In a spring-applied motor brake this is the fixed face against which a lining ring, 128 mm outside and 96 mm inside, is pressed with 726 N, and it takes half the brake's 33 N m. Three M5 screws hold it to spacers on a 144 mm circle at 30, 150 and 270 degrees; a hub of 84 mm turns in its middle, leads pass 82 mm from the axis, and the winding begins 14.7 mm in front of the friction face, with the 5 mm screw heads still to fit in between. The brake's working gap is only 0.3 mm, it runs dry, and 2,000 plates are needed a year.

With a gap of 0.3 mm, flatness and stiffness matter more than strength. The plate is mild steel S235, laser cut, drilled and then ground on both faces to 6 mm.

Between two screws it acts like a bar 125 mm long and 36 mm wide, carrying a third of the 726 N. That gives 242 × 125 / 8 / 216 = 17.5 MPa, and it bends by about 0.05 mm if its ends are taken as free.

The outside is 160 mm, which leaves 8 mm from each screw's centre to the edge and stays 2 mm inside the leads. The 88 mm bore clears the hub by 2 mm all round and still backs the whole lining. With 5 mm screw heads, 3.7 mm of air remains to the winding. The screw holes are 5.5 mm.

The part in FreeCAD (millimetres):

```python
"""Brake plate."""

import math

import FreeCAD as App
import Part
from FreeCAD import Vector

CLEARANCE = {3: 3.4, 4: 4.5, 5: 5.5, 6: 6.6, 8: 9}
BRAKE_D = 160
BRAKE_PLATE = 6
BRAKE_PLATE_BORE = 88
BRAKE_PCD = 144
SPACER_ANGLE = 30
BRAKE_THREAD = 5


def polar(radius, angle):
    return radius * math.cos(math.radians(angle)), radius * math.sin(math.radians(angle))


def bolt_circle(pcd, count, angle=0):
    return [polar(pcd / 2, angle + 360 * k / count) for k in range(count)]


SPACER_HOLES = bolt_circle(BRAKE_PCD, 3, SPACER_ANGLE)

plate = Part.makeCylinder(BRAKE_D / 2, BRAKE_PLATE)
holes = [Part.makeCylinder(BRAKE_PLATE_BORE / 2, BRAKE_PLATE + 2, Vector(0, 0, -1))]
for x, y in SPACER_HOLES:
    holes.append(Part.makeCylinder(CLEARANCE[BRAKE_THREAD] / 2, BRAKE_PLATE + 2, Vector(x, y, -1)))
plate = plate.cut(holes)

result = plate
Part.show(result)
```
